A rover works in full sun, and its electronics lie under a flat aluminium deck of 702 × 1,044 mm. Design the layer that keeps the heat off, in the 3.5 mm gap between the deck and a clear cover that carries the router and a 10 kg payload. The cover rests on this layer alone. Screw heads stand up to 1.5 mm out of the deck, and two hatch lids of 362 × 164 mm stand 0.5 mm out of it. From the deck's centre, four 8.7 mm posts pass through at x ±318, y ±484, and two cable glands, 17.3 mm across, at x −8, y −320 and x −92, y −338. The cover must not rattle. Rails stand at x ±352. Two a year are wanted.

The layer has to insulate, reflect and fill an uneven gap, so it is foam faced with gold foil. The foil sends sunlight back out through the clear cover, and the foam slows what heat remains.

At 4 mm it is 0.5 mm thicker than its gap, and 1 mm thicker over the hatch lids. It presses lightly on the cover and stops it rattling, and it gives way over the screw heads instead of standing on them. It also bears the payload: 98 N, which is 2.5 kPa under a base of 200 × 200 mm. The foam's grade is still to be chosen, and a sample under that pressure has to show that the cover doesn't sink onto the screw heads.

It is one flat sheet, cut to the deck's own 702 × 1,044 mm, which leaves 1 mm to each rail. The post holes are 9.5 mm, a loose fit that lets it lift off by hand. The gland holes are 22 mm and clear the glands by more than 2 mm all round. How much heat it keeps out has to be measured.

The model, in CadQuery:

```python
"""Deck blanket."""

import cadquery as cq

CORNERS = {"front left": (1, -1), "front right": (-1, -1), "rear right": (-1, 1), "rear left": (1, 1)}
RAIL_X = 365
RAIL_W = 26
BODY_Y = 522
INNER_X = RAIL_X - RAIL_W / 2
BLANKET_T = 4
HANDLE_X, HANDLE_Y = 318, 484
HANDLE_POST_HOLE = 9.5
GLAND_AT = [(-8, -320), (-92, -338)]
GLAND_CLEAR = 22

HANDLES = [(i * HANDLE_X, j * HANDLE_Y) for i, j in CORNERS.values()]

blanket = (
    cq.Workplane("XY")
    .rect(2 * INNER_X - 2, 2 * BODY_Y)
    .extrude(BLANKET_T)
    .edges("|Z")
    .fillet(3)
)
holes = (
    cq.Workplane("XY")
    .pushPoints(HANDLES)
    .circle(HANDLE_POST_HOLE / 2)
    .extrude(BLANKET_T)
    .pushPoints(GLAND_AT)
    .circle(GLAND_CLEAR / 2)
    .extrude(BLANKET_T)
)

result = blanket.cut(holes)
```
